This is the right-hand half of a switchable magnetic base; 4,000 are needed a year. From the middle of the base's underside, its inner face stands 2.5 mm to the right, and non-magnetic metal is cast against it. A magnet 32 mm across turns about a front-to-back axis 30 mm up, and the front face lies 37.5 mm forward. At the top centre, 55 mm up, the casting needs a block 14 mm square and 8 mm deep, half of it on this side, whose M8 hole for the arm runs on to the magnet. An M3 x 10 screw holds a front plate at 17 mm right and 47 mm up, entering 7.3 mm. The half should pull 490 N on flat steel and seat on shafts of 30 to 100 mm. It must stay within 30 mm of the middle and 85 mm front to back, and meets coolant.

The pole must carry flux with little loss, so it is mild steel S235, milled from flat bar and painted, with the foot ground bare.

The bore is 32.3 mm, leaving an air gap of 0.15 mm a side. Outside it, 8.85 mm of steel remains. The foot is flat from 18 to 24 mm out and 75 mm long, or 450 mm². For 490 N it needs about 1.65 T, close to saturation, so the pull has no reserve. Inside the foot, a face at 15 degrees forms half of a 150 degree groove. Shafts of 30 to 100 mm touch it 3.9 to 12.9 mm from the middle, always on steel.

Four blind M5 holes in the inner face let the cast metal key itself in. The pocket for the arm's block has 3 mm corners, which a 6 mm cutter leaves when it works from the inner face. The M3 hole is tapped 9 mm deep, so the screw cannot bottom.

The model, in OpenSCAD:

```openscad
// Right pole.

$fn = 96;

BASE_W = 50;
BASE_D = 75;
BASE_H = 55;
BASE_EDGE = 1;
VEE_W = 36;
VEE_ANGLE = 150;
ROTOR_Z = 30;
ROTOR_BORE = 32.3;
STRIP = 5;
BOSS = 14;
BOSS_H = 8;
BOSS_R = 3;
ARM_THREAD = 8;
// the zinc keys into M5 holes
PEG_D = 5;
PEG_L = 4;
PEG_CORE = 4.2;
PEG_END = 5.5;
PEG_Y = 25;
PEG_Z = [9.5, 50.5];
SCREW_AT = 17;

eps = 0.01;

// Length of a twist drill's point.
function point(d) = d / 2 / tan(59);

// Hole down from z = 0, with the drill's point, and its thread at the major diameter.
module drilled(d, depth, thread, thread_depth) {
    rotate_extrude()
        polygon([
            [0, eps],
            [thread / 2, eps],
            [thread / 2, -thread_depth],
            [d / 2, -thread_depth],
            [d / 2, -depth],
            [0, -depth - point(d)]
        ]);
}

// The block of zinc that takes the arm's thread, with room for the tap below it.
module arm_boss() {
    rotate([90, 0, 90])
        linear_extrude(BOSS, center = true)
            hull() {
                for (y = [-1, 1])
                    translate([y * (BOSS / 2 - BOSS_R), BASE_H - BOSS_H + BOSS_R])
                        circle(BOSS_R);
                translate([-BOSS / 2, BASE_H - BOSS_H + BOSS_R])
                    square([BOSS, BOSS_H - BOSS_R + eps]);
            }
    translate([0, 0, ROTOR_Z])
        cylinder(d = ARM_THREAD, h = BASE_H - ROTOR_Z);
}

// Outline of the whole base, as wide as both poles, with its edges rounded.
module base_outline(length) {
    offset(r = BASE_EDGE)
        offset(delta = -BASE_EDGE)
            square([BASE_W, length], center = true);
}

side = 1;

vee_h = (VEE_W - STRIP) / 2 / tan(VEE_ANGLE / 2);

// Section across the rotor, with the vee below and the bore.
module pole_section() {
    difference() {
        intersection() {
            polygon([
                [STRIP / 2, vee_h],
                [VEE_W / 2, 0],
                [BASE_W / 2, 0],
                [BASE_W / 2, BASE_H],
                [STRIP / 2, BASE_H]
            ]);
            translate([0, BASE_H / 2])
                base_outline(BASE_H);
        }
        translate([0, ROTOR_Z])
            circle(d = ROTOR_BORE);
    }
}

module pole() {
    difference() {
        intersection() {
            rotate([90, 0, 0])
                linear_extrude(BASE_D + 2 * eps, center = true)
                    pole_section();
            translate([0, 0, -eps])
                linear_extrude(BASE_H + 2 * eps)
                    base_outline(BASE_D);
        }
        arm_boss();
        for (y = [-PEG_Y, PEG_Y], z = PEG_Z)
            translate([STRIP / 2, y, z])
                rotate([0, -90, 0])
                    drilled(PEG_CORE, PEG_END, PEG_D, PEG_L);
        translate([SCREW_AT, -side * BASE_D / 2, ROTOR_Z + side * SCREW_AT])
            rotate([side * 90, 0, 0])
                drilled(2.5, 11, 3, 9);
    }
}

pole();
```
